A plush dog's glossy eyes need a brown surround that gives them a lid. Datum: the eye's stem axis, with z = 0 on the face cloth and y toward the top of the head.
- Eye: 20.5 mm across, its back at z 1.2, its dome's top at z 7.7.
- The eye's 4 mm stem passes through this part and the cloth. A washer behind the cloth draws the eye toward it.
- The surround should show clearly above the eye and barely below it.
- It lies flat on the cloth and is glued there. No sharp outer edge, as children touch it.
- Two per toy, 200,000 a year.

A plain ring would look like spectacles, so the disc is set off-centre. It is 25 mm across with its middle 1.5 mm above the stem. It reaches 14 mm above the axis and only 11 mm below.

The front face slopes by 5°, so the rim is 3.7 mm high at the top and falls away below the eye. The outside edge has a 1 mm radius all round, made after the slope is cut. If it were rounded first, the slope would cut the rounding away below the eye and up both sides, and leave a square edge, 1.6 mm off the cloth, which misses the brief. Below the eye the radius runs right across the rim to the recess. The inner edge there lies 0.1 mm from the eye's side, out of a finger's reach.

The eye sits in a recess about 20.7 mm across, which clears it by 0.1 mm all round. A 1.2 mm floor carries its back, with a 4.25 mm hole for the stem. Under the eye the rim thins to about 0.5 mm at its foot and stands 0.4 mm above the floor, which is acceptable because the floor joins it all round.

ABS is injection moulded in its final brown. The flat back lies on the parting, and everything else opens forward.

CAD program (CadQuery, mm):

```python
"""Eyelid. The brown cup behind the eye, which stands higher and wider above it.
Here z = 0 is the inside of the cloth, PLUSH (0.8) behind the brief's datum, so the lid's back lies at z = 0.8."""

import cadquery as cq

PLUSH = 0.8
EYE_D = 20.5
LID_D = 25
LID_RISE = 1.5
LID_HIGH = 3.7
EYE_BASE = PLUSH + 1.2
STEM_D = 4
DRAFT = 1

slope = (
    cq.Workplane("XY")
    .box(40, 40, 9, centered=(True, True, False))
    .rotate((0, 0, 0), (1, 0, 0), 5)
    .translate((0, 0, PLUSH + LID_HIGH - 1.1))
)
eye = (
    cq.Workplane("XY", origin=(0, 0, PLUSH + LID_HIGH + 1))
    .circle((EYE_D + 0.3) / 2)
    .extrude(EYE_BASE - (PLUSH + LID_HIGH + 1), taper=DRAFT)
)
stem = (
    cq.Workplane("XY", origin=(0, 0, PLUSH))
    .circle((STEM_D + 0.25) / 2)
    .extrude(EYE_BASE - PLUSH)
)

lid = (
    cq.Workplane("XY", origin=(0, LID_RISE, PLUSH))
    .circle(LID_D / 2)
    .extrude(LID_HIGH + 1, taper=5)
    .cut(slope)  # the slope takes the whole top off
    .faces(">Z")
    .edges()
    .fillet(1)  # after the slope, so that no square edge is left below the eye
    .cut(eye)
    .cut(stem)
)

result = lid
```
